Two of these links sit in each gripper, 2,000 a year, and each keeps a finger upright as it swings. Measured from the base pivot along the link, the finger's knuckle lies at 55 mm. Both axes are 4 mm pins in bushes of 6 mm outside diameter, two 6 long at the base and two 4.5 long at the knuckle. At the base the link runs between cheeks 21.4 apart; at the knuckle it straddles a finger 11.6 wide. A moulded pad, 14.2 wide, covers the side toward the workpiece from 8.65 to 38.35 mm, held by 1.8 mm screws from behind at 13.5 and 33.5; a gate stub stands at its lower end. Gripping pulls the link with 220 N, and a knock on the fingertip, 91 mm from the base pivot, pushes sideways with 181 N.

Pull is small and sideways bending governs, so the link is wide and thin: 21 mm by 5.2 mm, milled from 7075-T6. Beside the knuckle bushes two prongs have 2 mm of metal on each side: 220 / (4 x 2 x 4.5) = 6 MPa. Sideways, the finger pushes on one prong alone: 181 N x 12 mm bends its foot, 4.5 by 5.2 mm, with about 125 MPa if this link takes the whole knock. The knock lands 36 mm beyond the knuckle, and the pin passes that moment on as a push along the same prong and a pull along the other, 16.2 mm apart between the middles of the bushes: 181 x 36 / 16.2 = 402 N, or 17 MPa more. Together that is about 140 MPa, well within this alloy's strength.

The knuckle end is a fork with a 12 mm gap, which leaves room for the bushes to stand slightly proud and act as thrust faces. Both 6 mm bores are made in one holding, so the axes stay parallel.

The pad sits in a pocket 14.5 mm wide and 3 mm deep. Its screw heads sink into the back and bear on 0.9 mm of metal. A window 10 mm wide between the screws saves mass. A blind 3 mm hole from the back opens the pocket's lower end wall for the gate stub.

The part in CadQuery (millimetres):

```python
"""Inner link."""

from math import sqrt
import cadquery as cq

LEAD = 0.3  # lead-in chamfer of the bores
LINK = 55  # between the two eyes of every link
LINK_W, EYE_R, FORK_W, FORK_AT, BLEND_R = 21, 5, 12, 40.5, 3.2
BUSH_D = 6
LINK_EDGE = 0.3
INNER_T, INNER_HUB_R = 5.2, 4.5
POCKET_W, WINDOW_W, CORNER_R = 14.5, 10, 2.6
PAD_SPAN = (8.5, 38.5)
PAD_ENDS = (2.6, 2.6)
PAD_FLOOR = 0.4
GATE_ROOM_D, GATE_ROOM_DEPTH = 3, 3.6  # from the inner link's back into the pocket's end wall; it takes the vestige of the pad's gate
PAD_SCREWS = (13.5, 33.5)
TRIM_SEAT = 0.9
TRIM_HEAD_BORE = 4
TRIM_HOLE = 2


def blend(r):
    """Where the blend between the web and an eye of radius r ends: its height on the web, then its point on the eye."""
    x = INNER_T / 2 + BLEND_R
    y = sqrt((r + BLEND_R) ** 2 - x**2)
    k = r / (r + BLEND_R)
    return y, x * k, y * k


def inner_link_outline():
    t = INNER_T / 2
    hub_web, hub_x, hub_y = blend(INNER_HUB_R)
    eye_web, eye_x, eye_y = blend(EYE_R)
    return (
        cq.Workplane("XY")
        .moveTo(t, hub_web)
        .lineTo(t, LINK - eye_web)
        .tangentArcPoint((eye_x, LINK - eye_y), relative=False)
        .threePointArc((0, LINK + EYE_R), (-eye_x, LINK - eye_y))
        .tangentArcPoint((-t, LINK - eye_web), relative=False)
        .lineTo(-t, hub_web)
        .tangentArcPoint((-hub_x, hub_y), relative=False)
        .threePointArc((0, -INNER_HUB_R), (hub_x, hub_y))
        .tangentArcPoint((t, hub_web), relative=False)
        .close()
    )


def panel(span, width, ends, x_from, x_to):
    """A block across a link, with a corner radius for each end."""
    return (
        cq.Workplane("YZ", origin=(x_from, 0, 0))
        .center(sum(span) / 2, 0)
        .rect(span[1] - span[0], width)
        .extrude(x_to - x_from)
        .edges("|X and <Y")
        .fillet(ends[0])
        .edges("|X and >Y")
        .fillet(ends[1])
    )


def fork():
    return panel((FORK_AT, LINK + 3 * EYE_R), FORK_W, (CORNER_R, CORNER_R), -2 * EYE_R, 2 * EYE_R)


def window(screws):
    span = (screws[0] + TRIM_HEAD_BORE / 2 + 1, screws[1] - TRIM_HEAD_BORE / 2 - 1)
    return panel(span, WINDOW_W, (CORNER_R, CORNER_R), -2 * EYE_R, 2 * EYE_R)


link = inner_link_outline().extrude(LINK_W / 2, both=True).faces("|Z").edges().chamfer(LINK_EDGE)

# bush bores, led in from both sides
link = (
    link.copyWorkplane(cq.Workplane("XY", origin=(0, 0, LINK_W / 2)))
    .pushPoints([(0, 0), (0, LINK)])
    .hole(BUSH_D)
    .faces("|Z")
    .edges(cq.selectors.RadiusNthSelector(0))
    .chamfer(LEAD)
)

link = (
    link.cut(fork())
    .cut(window(PAD_SCREWS))
    .cut(panel(PAD_SPAN, POCKET_W, PAD_ENDS, PAD_FLOOR - EYE_R, PAD_FLOOR))
)

# trim screws and gate room, from the back
back = cq.Workplane("YZ", origin=(INNER_T / 2, 0, 0))
link = (
    link.copyWorkplane(back)
    .pushPoints([(y, 0) for y in PAD_SCREWS])
    .cboreHole(TRIM_HOLE, TRIM_HEAD_BORE, INNER_T / 2 - PAD_FLOOR - TRIM_SEAT)
)
link = link.copyWorkplane(back).pushPoints([(PAD_SPAN[0], 0)]).hole(GATE_ROOM_D, GATE_ROOM_DEPTH)

result = link
```
